An operator flips this lever to draw a spring-loaded stem out of a valve, and it must stay up by itself. It turns on a 1.5 × 8 mm spring pin through a 1.7 mm hole in the stem, which is 3.2 mm thick and ends 2.4 mm beyond the pin. As set, the pin stands 5.8 mm above a flat hexagonal screw head, 14.3 mm across, and adjustment varies that from 4.0 to 8.4 mm. Folded square to the stem, the lever must not load it at any setting; raised in line with it, it lifts the stem at least 0.4 mm at every setting and about 3 mm as set. The spring pulls with 11 N as set, plus 4.3 N/mm, and the finger may use 25 N at 17.6 mm from the pin. A PA6 knob with a bore tapering from 7.92 mm by 0.02 mm per mm, 8.7 mm deep, is pressed on from 8.3 mm outward. Outdoor use, 30,000 a year.

The lever is its own cam, so it needs no other moving part. It is turned from 6061-T6 aluminium, 8 mm across. Folded, its 4 mm radius just reaches the head at the 4.0 mm setting, and clears it by 1.8 mm as set.

The heel is 9 mm long. Raised, it lifts the stem 3.2 mm as set and 0.6 mm at the far setting, less 0.1 mm of play at the pin. The heel's edge is rounded by 1.5 mm so that it rides up on the head; the flat that remains holds it upright. Without friction the finger needs about 5 N.

A 3.4 mm slot, open at the heel, straddles the stem and leaves two 2.3 mm cheeks. It runs 3.5 mm past the pin, clear of the stem's end. One 1.5 mm hole through both cheeks grips the pin. The outer end tapers with the knob's bore and is chamfered for pressing. Left smooth, it would be only 0.08 mm larger than the bore; wet PA6 can swell by 1 %, which opens the bore by as much, so the knob would work loose outdoors. This seat is therefore knurled from 8.3 mm out to the chamfer, with 42 straight ridges at 0.6 mm pitch. They make it 0.3 mm larger across, so it is 0.38 mm larger than the dry bore and still 0.3 mm larger than the wet one.

CAD program (FreeCAD, mm):

```python
"""Toggle. z = 0 is the pivot; the forked heel cams on the pressure screw's head."""

import math

import FreeCAD as App
import Part
from FreeCAD import Vector

TOGGLE_D, TOGGLE_HEEL, HEEL_ROUND, TOGGLE_ARM, TOGGLE_CHAMFER, SLOT_W, SLOT_END = 8, 9, 1.5, 17, 0.5, 3.4, 3.5
PIN_D = 1.5
KNOB_AT = 8.3
SEAT_TAPER = 0.02
KNURL, KNURL_RIDGES = 0.3, 42  # what the knurl adds across the knob's seat; straight ridges, 0.6 pitch
TOGGLE_END = TOGGLE_D - (TOGGLE_ARM - TOGGLE_CHAMFER - KNOB_AT) * SEAT_TAPER

outline = Part.makePolygon([
    Vector(TOGGLE_D / 2, 0, HEEL_ROUND - TOGGLE_HEEL),
    Vector(TOGGLE_D / 2, 0, KNOB_AT),
    Vector((TOGGLE_D + KNURL) / 2, 0, KNOB_AT),
    Vector((TOGGLE_END + KNURL) / 2, 0, TOGGLE_ARM - TOGGLE_CHAMFER),
    Vector(TOGGLE_END / 2 - TOGGLE_CHAMFER, 0, TOGGLE_ARM),
    Vector(0, 0, TOGGLE_ARM),
    Vector(0, 0, -TOGGLE_HEEL),
    Vector(TOGGLE_D / 2 - HEEL_ROUND, 0, -TOGGLE_HEEL),
])
bulge = HEEL_ROUND * (1 - math.sqrt(0.5))
heel_round = Part.Arc(
    Vector(TOGGLE_D / 2 - HEEL_ROUND, 0, -TOGGLE_HEEL),
    Vector(TOGGLE_D / 2 - bulge, 0, bulge - TOGGLE_HEEL),
    Vector(TOGGLE_D / 2, 0, HEEL_ROUND - TOGGLE_HEEL),
).toShape()
profile = Part.Face(Part.Wire(outline.Edges + [heel_round]))
toggle = profile.revolve(Vector(0, 0, 0), Vector(0, 0, 1), 360)

slot = Part.makeBox(
    2 * TOGGLE_D, SLOT_W, SLOT_END + TOGGLE_HEEL, Vector(-TOGGLE_D, -SLOT_W / 2, -TOGGLE_HEEL)
)
pin_hole = Part.makeCylinder(PIN_D / 2, 2 * TOGGLE_D, Vector(0, -TOGGLE_D, 0), Vector(0, 1, 0))

# the knurl's 90 degree grooves, between the ridges
knurl_r = (TOGGLE_D + KNURL) / 2
square = Part.makePolygon([
    Vector(knurl_r + KNURL, 0, KNOB_AT),
    Vector(knurl_r, KNURL, KNOB_AT),
    Vector(knurl_r - KNURL, 0, KNOB_AT),
    Vector(knurl_r, -KNURL, KNOB_AT),
    Vector(knurl_r + KNURL, 0, KNOB_AT),
])
groove = Part.Face(square).extrude(Vector(0, 0, TOGGLE_ARM - KNOB_AT))
grooves = [
    groove.rotated(Vector(0, 0, 0), Vector(0, 0, 1), i * 360 / KNURL_RIDGES)
    for i in range(KNURL_RIDGES)
]

result = toggle.cut(slot).cut(pin_hole).cut(grooves)
Part.show(result)
```
